Below each rotor of a drone, a two-part cowl covers the blade controls. This is one half, split through the rotor axis. Datum: the rotor axis at the nacelle shell's upper rim; x outboard, y away from this half.

- Shell rim: an ellipse 248 x 230 mm centred at x 4, with a round bulge of 48 mm radius at x -96. Four screws enter it at (118, -45) and (-106, -52), 8 and 28 mm below the rim.
- Turning parts sweep a 59 mm radius, up to 115 mm above the rim.
- A fixed guide 22 mm wide reaches x -70, 85 mm high. The pin that slides up and down in its slot reaches x -82.
- The other half has upright pegs, 4 mm thick and 4.5 high, at x -74, 93 up, and x 73, 88 up.
- The motor below needs 1,900 mm² of air inlet in this half.
- Must come off sideways with the rotor fitted. Over the cowl, the grips of drooped blades hang down to 130 mm above the rim; just outside it, from 80 mm off the axis, the ends of the blade bolts hang down to 120 mm.

Twenty a year, in rotor wash.

Wash and suction work on a thin shell with an open top, so the split must be held high up as well as at the rim. This half has two small hooks, 3 mm thick, with 4.5 mm holes that drop over the other half's pegs. It is lifted 5.5 mm, moved in sideways and lowered. Lifted, its top stands 122.5 mm above the rim and would catch the bolt of a drooped blade. So one blade is first turned over this half and held level, which raises its bolt to 133 mm and leaves the other two blades over the other half. Four screws at the rim then keep it down, and no screw is needed under the blades.

The material is sintered PA12 with a 1.8 mm wall, since the compound shape would need a costly mould for twenty a year.

The core has a 67 mm outside radius, which leaves about 6 mm round the turning parts. A rounded swelling on the inboard side covers the guide, and a lower one stands outboard; the hooks sit inside them. Ribs blend the core into the base. The rim band is 2 mm thick and laps 35 mm down over the shell. A 96 x 24 mm slot in the base gives about 2,180 mm² for the motor's air.

CAD program (build123d, mm):

```python
"""Cowl a. The shell's upper rim, the brief's datum, lies at z = 743 here; x and y are the brief's."""

import math
from functools import cache
from build123d import *

Z = Vector(0, 0, 1)
CLEAR = {3: 3.4, 4: 4.5, 5: 5.5, 6: 6.6}  # ISO 273 clearance holes
SPOT_D = 6.4


def sin(degrees):
    return math.sin(math.radians(degrees))


def cos(degrees):
    return math.cos(math.radians(degrees))


WALL = 1.8
LAP_GAP = 0.2
BOND = 0.3
NACELLE = [(158, 0, 84, 84), (210, 0, 95, 94), (280, 0, 105, 103), (390, 0, 115, 110), (520, 3, 121, 114), (640, 4, 124, 115), (745, 4, 124, 115)]
BLISTER = [(335, -82, 20, 20), (412, -90, 33, 33), (500, -94, 42, 42), (600, -96, 47, 47), (690, -96, 48, 48), (745, -96, 48, 48)]
RING_Z = 708
DECK_Z = 743
COWL_TOP = 860
RING_T = 2
CORE_R, LOBE_W, LOBE_REACH = 67, 56, 77
INNER_PETAL = [(744, -96, 48, 48), (775, -91, 45, 44), (803, -83, 39, 37), (830, -72, 30, 26), (848, -65, 19, 14), (857, -62, 8, 5)]
OUTER_PETAL = [(744, 74, 48, 48), (775, 72, 45, 43), (803, 69, 37, 34), (828, 65, 27, 23), (844, 62, 17, 12), (852, 61, 8, 5)]
GUSSET, GUSSET_ANGLES = [(744, 66, 34, 8), (786, 66, 6, 5), (792, 64, 2, 2)], (52, 128, 232, 308)  # rounded ribs between petals and lobes
RING_SCREWS = (23, 153)
RING_SCREW_Z = (715, 735)
INTAKE, INTAKE_Y = (96, 24), 93
COWL_HOOKS = [(-74, 836), (73, 831)]
HOOK_W = 10
HOOK_T = 3
HOOK_PEG = (4, 4.5)


def pin(at, along, d, start, end):
    """A round bar along a line, from start to end."""
    along = Vector(along).normalized()
    return Solid.make_cylinder(d / 2, end - start, Plane(Vector(at) + along * start, z_dir=along))


def block(x0, x1, y0, y1, z0, z1):
    return Solid.make_box(x1 - x0, y1 - y0, z1 - z0, Plane((x0, y0, z0)))


def turned(profile):
    """A solid of revolution about z through (radius, z)."""
    with BuildPart() as part:
        with BuildSketch(Plane.XZ):
            make_face(Wire.make_polygon(profile).edges())
        revolve(axis=Axis.Z)
    return part.part


def smooth(rows, count):
    """Rows at even steps on curves that pass through the given ones and never overshoot them."""
    steps = [math.hypot(b[0] - a[0], max(abs(v - u) for u, v in zip(a[1:], b[1:]))) for a, b in zip(rows, rows[1:])]
    rates = [[(v - u) / h for u, v in zip(a, b)] for a, b, h in zip(rows, rows[1:], steps)]
    slopes = [rates[0], *([2 * p * q / (p + q) if p * q > 0 else 0 for p, q in zip(a, b)] for a, b in zip(rates, rates[1:])), rates[-1]]
    out = []
    for i in range(count):
        s, k = i * sum(steps) / (count - 1), 0
        while k < len(steps) - 1 and s > steps[k]:
            s, k = s - steps[k], k + 1
        t, h = s / steps[k], steps[k]
        out.append([(1 + 2 * t) * (1 - t) ** 2 * a + t * (1 - t) ** 2 * h * p + t * t * (3 - 2 * t) * b + t * t * (t - 1) * h * q for a, b, p, q in zip(rows[k], rows[k + 1], slopes[k], slopes[k + 1])])
    return out


def row_at(rows, z):
    fine = smooth(rows, 400)
    a, b = next(((a, b) for a, b in zip(fine, fine[1:]) if b[0] >= z), fine[-2:])
    return [u + (v - u) * (z - a[0]) / (b[0] - a[0]) for u, v in zip(a, b)]


def oval(z, centre, a, b):
    return Wire(Edge.make_spline([Vector(centre + a * cos(t), b * sin(t), z) for t in range(50, 410, 15)], periodic=True, parameters=list(range(25))))


def oval_body(rows, wall=0.0, z0=None, z1=None, deeper=0.0):
    """A loft through rows of ellipses from z0 to z1, one wall further in (and "deeper" more at z0)."""
    fine, inner = smooth(rows, 200), []
    z0, z1 = rows[0][0] if z0 is None else z0, rows[-1][0] if z1 is None else z1
    for k, (z, centre, a, b) in enumerate(fine):
        low, high = fine[max(k - 1, 0)], fine[min(k + 1, len(fine) - 1)]
        depth = wall + deeper * (z1 - z) / (z1 - z0)
        lean = [math.hypot(1, (abs(high[i] - low[i]) + abs(high[1] - low[1]) * (i == 2)) / (high[0] - low[0])) for i in (2, 3)]
        inner.append((z, centre, a - depth * lean[0], b - depth * lean[1]))
    kept = [row_at(inner, z0), *(r for r in inner if z0 + 1 < r[0] < z1 - 0.5), row_at(inner, z1)]
    kept = [r for r in kept if min(r[2:]) > 2.5]
    return Solid.make_loft([oval(*r) for r in smooth(kept, min(max(len(kept) // 6, 4), 20))])


def oval_prism(row, wall, z0, z1):
    return Solid.extrude(Face(oval(z0, row[1], row[2] - wall, row[3] - wall)), (0, 0, z1 - z0))


def on_oval(rows, z, angle, level=False):
    """A point of the surface and the way out of it."""
    def point(z):
        _, centre, a, b = row_at(rows, z)
        return Vector(centre + a * cos(angle), b * sin(angle), z)
    _, _, a, b = row_at(rows, z)
    rise = Z if level else point(z + 1) - point(z - 1)
    return point(z), Vector(-a * sin(angle), b * cos(angle), 0).cross(rise).normalized()


def sunk(seat, depth):
    return seat[0] - seat[1] * depth, seat[1]


def spot_faces(seats, through=4):
    """A seat for each screw's head, and its clearance hole."""
    for at, way in seats:
        add(pin(at, way, SPOT_D, 0, 6) + pin(at, way, CLEAR[3], -through, 1), mode=Mode.SUBTRACT)


def ring_seats(side):
    return [sunk(on_oval(NACELLE, z, side * angle), -RING_T - LAP_GAP + 0.3) for angle in RING_SCREWS for z in RING_SCREW_Z]


def cowl_core(wall, z0, z1):
    with BuildPart() as core:
        with BuildSketch(Plane.XY.offset(z0)):
            Circle(CORE_R - wall)
            RectangleRounded(LOBE_W - 2 * wall, 2 * (LOBE_REACH - wall), 9 - wall)
        extrude(amount=z1 - z0)
    return core.part


@cache
def whole_cowl():
    row, blister, top = row_at(NACELLE, DECK_Z), row_at(BLISTER, DECK_Z), DECK_Z + RING_T
    with BuildPart() as cowl:
        add(oval_prism(row, -RING_T - LAP_GAP, RING_Z, top))
        add([oval_prism(row, -LAP_GAP, RING_Z - 1, DECK_Z), oval_prism(blister, -0.4, RING_Z - 1, DECK_Z)], mode=Mode.SUBTRACT)
        add(oval_prism(blister, -0.6, DECK_Z, top))
        add(cowl_core(0, DECK_Z, COWL_TOP))
        for petal in (INNER_PETAL, OUTER_PETAL):
            add(oval_body(petal))
        gusset = Solid.make_loft([oval(*row) for row in GUSSET], ruled=True)
        add([Rot(0, 0, angle) * gusset for angle in GUSSET_ANGLES])
        add(cowl_core(WALL, DECK_Z - 1, COWL_TOP + 1), mode=Mode.SUBTRACT)
        for petal in (INNER_PETAL, OUTER_PETAL):
            add(oval_body(petal, WALL, DECK_Z - 1, petal[-2][0]), mode=Mode.SUBTRACT)
        with BuildSketch(Plane.XY.offset(DECK_Z - 1)):  # cooling air intakes
            with Locations((row[1], -INTAKE_Y), (row[1], INTAKE_Y)):
                SlotOverall(*INTAKE)
        extrude(amount=RING_T + 2, mode=Mode.SUBTRACT)
        spot_faces(ring_seats(-1) + ring_seats(1))
    return cowl.part


side = -1

d, height = HOOK_PEG
with BuildPart() as half:
    add(whole_cowl() & block(-200, 200, *sorted((side * 0.05, side * 200)), 0, 900))
    for (x, z), petal in zip(COWL_HOOKS, (INNER_PETAL, OUTER_PETAL)):
        z0 = z - HOOK_T if side > 0 else z + BOND
        add(block(x - HOOK_W / 2, x + HOOK_W / 2, *sorted((0, side * 40)), z0, z0 + HOOK_T) & oval_body(petal, WALL / 2, z - 8, z + 8))
        add(pin((x, 0, z0), Z, HOOK_W - 0.2, 0, HOOK_T))
        if side > 0:
            add(Pos(x, 0, z) * turned([(0, 0), (d / 2, 0), (d / 2, height - 1), (d / 2 - 0.8, height), (0, height)]))
        else:
            add(pin((x, 0, z0), Z, d + 0.5, 0, HOOK_T), mode=Mode.SUBTRACT)

result = half.part
```
